The armature is the moving iron of a contactor's direct-current magnet. Datum: the fixed core's pole faces, with the magnet closed; x runs along them from the middle.

- The core has three faces, 12, 24 and 12 mm wide and 24 mm deep, with 12 mm between them. The armature starts 8 mm away.
- The middle pole enters a bobbin with a bore at least 24.6 mm square above the datum, 47 mm wide outside. Its top is at 14 mm; ribs at x = ±21.5 rise to 24.5 mm.
- A return spring, 35.9 mm inside and 39.5 outside, stands on the bobbin round the middle pole. Closed, it is 12 mm long and pushes with 24 N.
- The contact carrier sits at 38 mm, its cheeks 24.4 mm apart, on two 4 mm pins at x = ±18, 32 mm up. A fault pulls it upward with 331 - 24 = 307 N.
- Hold with 650 N (estimate); let go when the current stops.
- 4,000 a year.

An E of stamped laminations faces the core's three poles. Sheets 0.5 mm thick, 48 of them, are interlocked in the die: one profile gives legs, windows and pin holes, and thin sheets let the flux rise and die quickly.

The pole faces total 1,152 mm², so 650 N asks for about 1.2 T. The back is 12 mm high, like the outer legs, because each half of it carries half the middle pole's flux. The pin holes leave 8 mm of it, where the flux reaches about 1.8 T if the pins carry none. That is close to saturation, but only over 4 mm.

The windows are 26 mm deep. With the magnet closed this leaves the spring its 12 mm above the bobbin and clears the ribs by 1.5 mm.

The middle pole is ground 0.2 mm short. The outer poles close iron to iron, and the gap that stays in the middle weakens the remaining magnetism. Without it the armature could stick after the current stops.

The model, in FreeCAD:

```python
"""Armature."""

import FreeCAD as App
import Part
from FreeCAD import Vector

CORE_L = 72
CORE_STACK = 24
ARMATURE_WINDOW = 26
TONGUE, YOKE = CORE_L / 3, CORE_L / 6
AIR_GAP = 0.2  # at the tongue, against remanence
ARMATURE_PIN_X = 18
ARMATURE_PIN_D = 4
SIDES = (-1, 1)


def block(length, height, x, z):
    """A box through the stack, centred on x, from z up."""
    return Part.makeBox(length, CORE_STACK, height, Vector(x - length / 2, -CORE_STACK / 2, z))


armature = block(CORE_L, YOKE + ARMATURE_WINDOW, 0, 0)
for s in SIDES:
    armature = armature.cut(block(YOKE, 2 * ARMATURE_WINDOW, s * CORE_L / 4, -ARMATURE_WINDOW))
armature = armature.cut(block(TONGUE + 2, 2 * AIR_GAP, 0, -AIR_GAP))
for s in SIDES:
    pin_hole = Part.makeCylinder(
        ARMATURE_PIN_D / 2,
        CORE_STACK,
        Vector(s * ARMATURE_PIN_X, -CORE_STACK / 2, ARMATURE_WINDOW + YOKE / 2),
        Vector(0, 1, 0),
    )
    armature = armature.cut(pin_hole)

result = armature.removeSplitter()
Part.show(result)
```
